Where each arm of a spraying drone leaves the body, the two halves of a plastic shell leave a round port about it. This part closes the port.

- Arm: hexagonal aluminium tube, 32 mm across flats, with corners of 5 mm radius, centred in the port.
- Port: 40 mm in diameter, half in each shell; wall 2.2 mm. Above and below the seam the shells' outer faces lean inward by 3°.
- Behind the shell's outer face there are 6.25 mm of room before the inner frame, measured at the seam.
- It goes onto the arm before the arm is fitted, and the shells then close round it.
- It sees rain, rinsing, sunlight and crop chemicals, and the arm trembles a little in flight.
- 12,000 a year.

A hexagon has to be sealed in a round hole that opens in halves, and the arm moves slightly, so this is a rubber part. EPDM stands weather and water-based chemicals. The step between plug and flange rules out cutting it from sheet; it is compression moulded, parted at the back of the flange.

The hexagonal hole is 0.4 mm smaller on every side than the arm, so the collar grips it and stays where it is put. The plug has the port's own 40 mm diameter and is 5.9 mm long, which leaves 0.35 mm before the frame at the seam. A plug of 6.2 mm would leave only 0.05 mm, which is less than moulded rubber scatters, and could hold the flange off the shells. At the hexagon's corners the rubber is still about 2.7 mm thick.

Outside, a flange 45 mm across and 6 mm thick covers the port's edge and the seam between the shells. Its flat back meets the shells only near the seam; at the top and bottom of the port they lean 1 mm away from it, and there the plug, which the arm stretches by about 0.3 mm on every side, keeps the water out. Thirty shallow grooves run across its rim; they are 0.7 mm deep, so the flange still overlaps the port by 1.8 mm.

The model, in OpenSCAD:

```openscad
// Root collar. A ribbed rubber ring that closes the shells round an inner arm.

$fn = 180;
eps = 0.01;

ARM_PORT_D = 40;
BODY_INSET = 6.5;
HEX_AF = 32;
HEX_CORNER = 5;
COLLAR_D = 45;
COLLAR_W = 6;
RUBBER_GRIP = 0.4;

module hexagon(flats, corner = 0) {
    offset(r = corner)
        offset(delta = -corner)
            circle(d = flats / cos(30), $fn = 6);
}

// The inner arm's outline, larger by grow on each side.
module arm_section(grow) {
    hexagon(HEX_AF + 2 * grow, HEX_CORNER + grow);
}

module ribbed_ring() {
    linear_extrude(COLLAR_W)
        difference() {
            circle(d = COLLAR_D);
            for (a = [0 : 12 : 348])
                rotate(a)
                    translate([COLLAR_D / 2 + 0.3, 0])
                        circle(r = 1);
        }
}

module collar() {
    port_l = BODY_INSET - 0.6;  // ends 0.35 before the frame at the seam

    difference() {
        union() {
            ribbed_ring();
            translate([0, 0, -port_l])
                cylinder(d = ARM_PORT_D, h = port_l + eps);
        }
        translate([0, 0, -BODY_INSET])
            linear_extrude(BODY_INSET + COLLAR_W + eps)
                arm_section(-RUBBER_GRIP);
    }
}

// The collar's axis lies along x.
rotate([90, 0, 90])
    collar();
```
